The plastic cowl of a park cart is held at its front upper edge by one M5 screw. This bracket takes the screw and passes the load to a steel plate inside.
- Datum: the screw's place on the cowl's outer surface. The surface there slopes about 43° from the vertical, and the screw stands square to it.
- The cowl is 3 mm thick, with an 8 mm hole.
- The plate's front edge is about 42 mm behind the datum and its underside about 62 mm below. The plate is 4 mm thick and straight-edged for 50 mm each side of the middle.
- The bracket is welded to that underside.
- Load: 130 N down at the screw, one fifth of a person's push on the cowl.
- No one can hold a nut behind the screw.
- Rain and washing; 400 a year.

A folded strip can follow the cowl's slope, drop behind it and turn in under the plate, with no tool beyond the press brake. I take 3 mm S235, 30 mm wide.

The first fold, about 43°, turns the sloping tab into a vertical leg. The second, 90°, makes the foot. The foot reaches about 26 mm under the plate, enough for a weld along both sides. Where the strip leaves the plate, 130 N × 42 mm = 5.5 N m bends it, and 30 × 3² / 6 = 45 mm³ gives about 121 MPa.

The M5 thread is tapped straight into the tab. 3 mm holds almost four turns, which is enough for a cowl screw and needs no nut. The tab stops 1.2 mm short of the cowl's inside, so coating and weld distortion do not push the panel outward. The 8 mm hole in the cowl takes up the sideways scatter.

CAD program (CadQuery, mm):

```python
"""Front bracket. Its origin lies on the screw's axis at the tab's inner face, 7.2 mm beneath the datum on the cowl; z runs outward along the screw, x down the slope."""

import math
import cadquery as cq

Z = cq.Vector(0, 0, 1)
FRAME_TOP, PAN = 170, 2
PAN_TOP = FRAME_TOP + PAN
FLOOR_TOP = PAN_TOP + 3
PLATE_TOP = 388
PANEL_WALL = 3
F = FLOOR_TOP
COWL = [
    [(0, -190, 235, 18), (95, -188, 235, 18), (150, -178, 235, 18), (228, -166, 238, 18), (286, -112, 278, 14), (306, -45, 326, 14), (310, 45, 345, 14), (298, 135, 285, 14),
     (274, 205, 195, 14), (268, 250, F, 14), (263, 285, F, 14), (254, 340, F, 14), (234, 470, F, 14), (222, 570, F, 14), (0, 575, F, 14)],
    [(0, -186, 275), (92, -184, 275), (140, -168, 280), (214, -148, 295), (256, -88, 333), (262, -30, 356), (260, 50, 360), (255, 135, 295),
     (240, 205, 200), (232, 248, F), (225, 280, F), (212, 325, F), (190, 430, F), (150, 520, F), (0, 530, F)],
    [(0, -175, 325, 18), (88, -173, 325, 18), (128, -140, 325, 18), (160, -100, 345, 18), (178, -50, 360, 16), (184, 0, 364, 14), (186, 55, 358, 14), (184, 125, 305, 14),
     (176, 190, 215, 12), (160, 228, F, 10), (135, 243, F, 10), (105, 248, F, 10), (70, 250, F, 10), (35, 250, F, 10), (0, 250, F, 10)],
    [(0, -145, 400), (80, -141, 398), (120, -108, 385), (148, -70, 385), (162, -25, 392), (167, 15, 394), (168, 55, 394), (166, 110, 380),
     (158, 165, 350), (140, 205, 335), (115, 222, 335), (88, 230, 335), (58, 233, 335), (30, 234, 335), (0, 234, 335)],
    [(0, -86, 474), (60, -82, 470), (108, -60, 452), (133, -30, 440), (143, 5, 436), (146, 35, 434), (146, 60, 434), (140, 95, 434),
     (126, 125, 436), (108, 145, 438), (85, 160, 440), (62, 167, 440), (40, 170, 440), (20, 171, 440), (0, 171, 440)],
]
COWL_CROWN = (45, 476)  # y, z of the dome that closes this surface; the cowl itself is open there
COWL_PIN = (0, -104, 446)
BRACKET_W = 30
BRACKET_T = 3
BRACKET_GAP = 1.2
BRACKET_THREAD = 5
BRACKET_TIP, BRACKET_TAB, LONG_FOOT = 8, 11, 72


def between(a, b, t):
    return tuple(u + (v - u) * t for u, v in zip(a[:3], b[:3]))


def on_spline(polygon, u, closed, slope=False):
    """The point at u of the cubic B-spline of a control polygon, or its slope there."""
    i = math.floor(u) if closed else max(min(math.floor(u), len(polygon) - 2), 0)
    padded = polygon if closed else [*polygon, between(polygon[-2], polygon[-1], 2), between(polygon[1], polygon[0], 2)]
    t, s = u - i, 1 + i - u
    weights = (-3 * s * s, 9 * t * t - 12 * t, 12 * s - 9 * s * s, 3 * t * t) if slope else (s**3, 3 * t**3 - 6 * t * t + 4, 3 * s**3 - 6 * s * s + 4, t**3)
    points = [padded[(i + j) % len(padded)] for j in (-1, 0, 1, 2)]
    return tuple(sum(w * p[k] for w, p in zip(weights, points)) / 6 for k in range(3))


def whole(half):
    return [*half, *((-x, *rest) for x, *rest in half[-2:0:-1])]


def caged(rings):
    """Rings with a further one on each side of every blended corner."""
    cage = []
    for k, ring in enumerate(rings):
        if len(ring[0]) == 3:
            cage.append(ring)
        else:
            below, above = ([between(p, q, min(p[3] / math.dist(p[:3], q[:3]), 0.42)) for p, q in zip(ring, rings[k + way])] for way in (-1, 1))
            cage += [below, ring, above]
    return cage


def nearest(rings, point):
    """The point of that surface next to a given one, and its normal."""
    cage = caged(rings)
    _, u, v = min((math.dist(p[:3], point), i, j) for j, ring in enumerate(cage) for i, p in enumerate(ring))
    point = cq.Vector(point)
    for _ in range(30):
        p, du, dv = (cq.Vector(on_spline([on_spline(ring, u, True, a) for ring in cage], v, False, b)) for a, b in ((False, False), (True, False), (False, True)))
        normal, miss = du.cross(dv), point - p
        u += 0.6 * miss.cross(dv).dot(normal) / normal.dot(normal)
        v += 0.6 * du.cross(miss).dot(normal) / normal.dot(normal)
    return p, normal.normalized()


def domed(halves, foot, crown, flare=0.06):
    """A panel's rings with a drafted skirt down to the height foot, closed by a level crown at (y, z)."""
    rings = [whole(half) for half in halves]
    rim, skirt = rings[0], []
    for before, p, after in zip(rim[-1:] + rim, rim, rim[1:] + rim[:1]):
        out = cq.Vector(after[1] - before[1], before[0] - after[0], 0).normalized() * (flare * (p[2] - foot))
        skirt.append((p[0] + out.x, p[1] + out.y, foot))
    return [skirt, *rings, *([(p[0] * f, crown[0] + (p[1] - crown[0]) * f, crown[1]) for p in rings[-1]] for f in (0.7, 0.5))]


COWL_RINGS = domed(COWL, 135, COWL_CROWN)


def allowance(angle, thick):
    """The length of a bend in the flat; its inside radius is one thickness."""
    return math.radians(angle) * (thick + 0.38 * thick)


def polar(centre, radius, angle):
    """The point at a radius from a centre, its angle taken from z towards x."""
    a = math.radians(angle)
    return centre[0] + radius * math.sin(a), centre[1] + radius * math.cos(a)


BRACKET_SEAT = -PANEL_WALL - BRACKET_GAP - BRACKET_T

# From under the panel's screw, down, and in under the steel plate
level = PLATE_TOP - 4  # the height of its foot's upper face
pin, normal = nearest(COWL_RINGS, COWL_PIN)
downhill = (normal * normal.z - Z).normalized()
angle = round(math.degrees(downhill.getAngle(Z * -1)), 1)
knee = pin + normal * (BRACKET_SEAT - BRACKET_T) + downhill * BRACKET_TAB
drop = knee.z - level - BRACKET_T  # the straight length between the bends
lower = BRACKET_TAB + allowance(angle, BRACKET_T) + drop + allowance(90, BRACKET_T) / 2
blank_length = round(BRACKET_TIP + lower + LONG_FOOT)
foot = blank_length - BRACKET_TIP - lower - allowance(90, BRACKET_T) / 2

inner, outer = BRACKET_T, 2 * BRACKET_T  # radii of the bends
upper_bend = (BRACKET_TAB, -inner)
lower_bend = polar(upper_bend, drop, angle + 90)

result = (
    cq.Workplane("XZ")
    .moveTo(-BRACKET_TIP, BRACKET_T)
    .lineTo(BRACKET_TAB, BRACKET_T)
    .threePointArc(polar(upper_bend, outer, angle / 2), polar(upper_bend, outer, angle))
    .lineTo(*polar(lower_bend, outer, angle))
    .threePointArc(polar(lower_bend, outer, angle + 45), polar(lower_bend, outer, angle + 90))
    .lineTo(*polar(polar(lower_bend, outer, angle + 90), foot, angle + 180))
    .lineTo(*polar(polar(lower_bend, inner, angle + 90), foot, angle + 180))
    .lineTo(*polar(lower_bend, inner, angle + 90))
    .threePointArc(polar(lower_bend, inner, angle + 45), polar(lower_bend, inner, angle))
    .lineTo(*polar(upper_bend, inner, angle))
    .threePointArc(polar(upper_bend, inner, angle / 2), (BRACKET_TAB, 0))
    .lineTo(-BRACKET_TIP, 0)
    .close()
    .extrude(BRACKET_W / 2, both=True)
)

# The corners of both ends
result = result.edges().filter(lambda e: e.geomType() == "LINE" and abs(e.Length() - BRACKET_T) < 1e-4).fillet(6)

# The screw's hole, through the tab alone
result = result.cut(cq.Workplane("XY").circle(BRACKET_THREAD / 2).extrude(BRACKET_T))
```
